Keep water at 1 m depth from creeping along a rubber-sheathed cable into a plug. The cable may be anything from 17.5 to 33.5 mm, and the electrician must manage with this one piece and a knife. It sits in a round seat of 44.6 mm bore, against a ledge with a 34 mm hole, which is the datum. From the other side, starting 12 mm from the ledge, a flat ring 44.4 mm outside and 34 mm inside pushes it up to 2.5 mm towards the ledge. Service is at -25 to 50 °C, and 30,000 are used a year.

A plain sleeve bored for the thinnest cable would have to stretch to nearly twice its size. Instead I mould a web that is cut to suit: a 17 mm hole, with scored circles at 20.5, 24, 27.5 and 31 mm. The installer cuts along the largest one that is smaller than the cable, so the rubber is never stretched by more than about 3.5 mm.

The web is 6 mm thick. Scores 2 mm deep on both faces guide the knife and leave 2 mm to cut, which becomes the band that touches the sheath.

The outer rim is 12 mm long and 45.2 mm across, a 0.3 mm press fit a side. Squeezed up to 2.5 mm lengthwise, it swells onto seat and cable. EPDM of about 50 Shore A stands the weather. It is compression moulded, parted at edges to keep flash off both sealing bands.

CAD program (CadQuery, mm):

```python
"""Cable seal."""

import math

import cadquery as cq

SEAT_R = 22.3
ENTRY_R = 17
SEAL_R, SEAL_L, SEAL_WEB_T = SEAT_R + 0.3, 12, 6
SEAL_BORES, SCORE_W, SCORE_DEPTH = (17, 20.5, 24, 27.5, 31), 0.9, 2

# Of 50 Shore A; squeezed lengthwise in its seat, it swells inward onto the cable
bore_r, front, back = SEAL_BORES[0] / 2, (SEAL_L - SEAL_WEB_T) / 2, (SEAL_L + SEAL_WEB_T) / 2
seal = (
    cq.Workplane("XZ")
    .moveTo(ENTRY_R, 0)
    .lineTo(SEAL_R - 1, 0)
    .tangentArcPoint((SEAL_R, 1), relative=False)
    .lineTo(SEAL_R, SEAL_L - 0.5)
    .tangentArcPoint((SEAL_R - 0.5, SEAL_L), relative=False)
    .lineTo(ENTRY_R, SEAL_L)
    .lineTo(ENTRY_R - 0.5, back)
    .lineTo(bore_r + 0.5, back)
    .lineTo(bore_r, back - SCORE_DEPTH)
    .lineTo(bore_r, front + SCORE_DEPTH)
    .lineTo(bore_r + 0.5, front)
    .lineTo(ENTRY_R - 0.5, front)
    .close()
    .revolve(360, (0, 0, 0), (0, 1, 0))
)

# Scores; the web is cut out along the largest that is smaller than the cable
half_w = SCORE_W / 2
half_tip = half_w - SCORE_DEPTH / math.tan(math.radians(82))
for z, tip_z in ((front, front + SCORE_DEPTH), (back, back - SCORE_DEPTH)):
    for bore in SEAL_BORES[1:]:
        r = bore / 2
        score = (
            cq.Workplane("XZ")
            .polyline([(r - half_w, z), (r + half_w, z), (r + half_tip, tip_z), (r - half_tip, tip_z)])
            .close()
            .revolve(360, (0, 0, 0), (0, 1, 0))
        )
        seal = seal.cut(score)

result = seal
```
